Design the bearing block for the worm that raises a crawler's camera. One stands at each end of the worm; both are the same, 400 a year.

Datum: the worm's axis, and the bearing's face toward the worm.
- Bearing: 6000, 10 × 26 × 8 mm. It pushes away from the worm with up to 1,090 N.
- Lid below: flat, 22 mm under the axis, 13 mm thick, aluminium, drilled to suit you.
- Worm: a 12.6 mm collar, then thread of 20.9 mm diameter from 8 mm inside the datum.
- Worm wheel above: 45.5 mm diameter, 12 mm wide at its rim, its axis 30 mm above the worm's and 20 mm inside the datum.
- Outside, at one end, a 14 mm coupling turns from 11 mm beyond the datum.
- Housing around: walls 17 mm to each side of the axis, roof 17 mm above it, end wall 16 mm beyond the datum. Leads of 1.5 mm run lengthwise under the roof, 11 mm to each side of the axis and 14.3 mm above it.

It runs dry and clean, in sealed gas.

Thrust is what this block must stand: 1,090 N at 22 mm above the lid tips it outward with 24 N m. A foot 9 mm long therefore reaches back under the worm and puts both M4 screws 15.2 mm from the outer edge. They hold 24,000 / 15.2 = 1,580 N between them. A 5 mm spring pin between the screws takes the shear, so they only clamp.

I mill it from aluminium plate; in a dry room it needs no coating. The seat is 8 mm deep and open toward the worm, with a 3 mm wall behind the outer ring to catch the thrust. A 20 mm hole in that wall clears the shaft and the bearing's inner ring. The top is round at 16.5 mm radius, half a millimetre inside the housing; that leaves 0.8 mm to the leads and 1.4 mm to the worm wheel. The foot is 7 mm thick, which keeps it and the screw heads clear of the thread.

CAD program (build123d, mm):

```python
"""Worm block. Its foot reaches under the worm, so that the worm's thrust can't tip it; a spring pin takes the shear."""

import math
from build123d import *

SIDES = (1, -1)  # left, right
UP = (0, 0, 1)
CLEAR = {1.6: 1.8, 2: 2.4, 2.5: 2.9, 3: 3.4, 4: 4.5, 5: 5.5, 6: 6.6, 8: 9}
LEAD_IN = 0.5
DECK_Z = 49
ON_SEAT = 0.01
ARM_PIVOT = (-112, 101)
WORM_CENTRES = 30
WORM_Z = ARM_PIVOT[1] - WORM_CENTRES
BLOCK_R, BLOCK_T, BLOCK_FOOT, BLOCK_FOOT_T, BLOCK_BOLT, BLOCK_SCREW_Y = 16.5, 11, 9, 7, 4.2, 12
HOLES = []


def at_z(z):
    return Plane.XY.offset(z)


def block(x0, x1, y0, y1, z0, z1, r=0, mode=Mode.ADD):
    """A pad or pocket between limits, its upright corners rounded by r."""
    with BuildSketch(at_z(z0)) as plan:
        with Locations(((x0 + x1) / 2, (y0 + y1) / 2)):
            RectangleRounded(abs(x1 - x0), abs(y1 - y0), r) if r else Rectangle(abs(x1 - x0), abs(y1 - y0))
    extrude(plan.sketch, z1 - z0, mode=mode)


def sink(section, points, along, **sizes):
    HOLES.extend(dict(at=tuple(p), along=tuple(along), **sizes) for p in points)
    tool = Solid.revolve(Face(Wire.make_polygon([(r, 0, z) for r, z in section])), 360, Axis.Z)
    add([tool.moved(Plane(origin=p, z_dir=along).location) for p in points], mode=Mode.SUBTRACT)


def point_of(d, angle=140):
    """Height of a drill's point."""
    return d / 2 / math.tan(math.radians(angle / 2))


def drilled(points, along, d, depth, through=True, counterbore=None, countersink=None, ream=False, clear=0.0, point=140):
    """Drilled holes; clear is how far the wall stands above the point that is given."""
    r = d / 2
    mouth = [(r, -clear)]
    if counterbore:
        mouth = [(counterbore[0] / 2, -clear), (counterbore[0] / 2, counterbore[1]), (r, counterbore[1])]
    if countersink:
        mouth = [(countersink / 2, 0), (r, countersink / 2 - r)]
    section = [(0, -clear), *mouth, (r, depth), (0, depth + (0 if through else point_of(d, point)))]
    sink(section, points, along, kind="ream" if ream else "drill", d=d, depth=depth, through=through, counterbore=counterbore, countersink=countersink, clear=clear)


def seats(points, along, d, depth, lead=LEAD_IN, through=False):
    """Bored H7 seats with a flat floor and a lead-in."""
    mouth = [(d / 2 + lead, 0), (d / 2, lead)] if lead else [(d / 2, 0)]
    sink([(0, 0), *mouth, (d / 2, depth), (0, depth)], points, along, kind="seat", d=d, depth=depth, through=through, lead=lead)


BLOCK_BASE = DECK_Z - WORM_Z  # the block stands on the lid; its bore lies along z, so UP points away from the worm, and -y is down

with BuildPart() as pillow:
    with BuildSketch():
        Circle(BLOCK_R)
        Rectangle(2 * BLOCK_R, -BLOCK_BASE, align=(Align.CENTER, Align.MAX))
    extrude(amount=BLOCK_T)
    block(-BLOCK_R, BLOCK_R, BLOCK_BASE, BLOCK_BASE + BLOCK_FOOT_T, -BLOCK_FOOT, 0)
    seats([(0, 0, 0)], UP, 26 + ON_SEAT, 8, 0.3)
    drilled([(0, 0, 8)], UP, 20, BLOCK_T - 8)
    drilled([(s * BLOCK_SCREW_Y, BLOCK_BASE, -BLOCK_BOLT) for s in SIDES], (0, 1, 0), CLEAR[4], BLOCK_FOOT_T)
    drilled([(0, BLOCK_BASE, -BLOCK_BOLT)], (0, 1, 0), 5, BLOCK_FOOT_T)

result = pillow.part
```
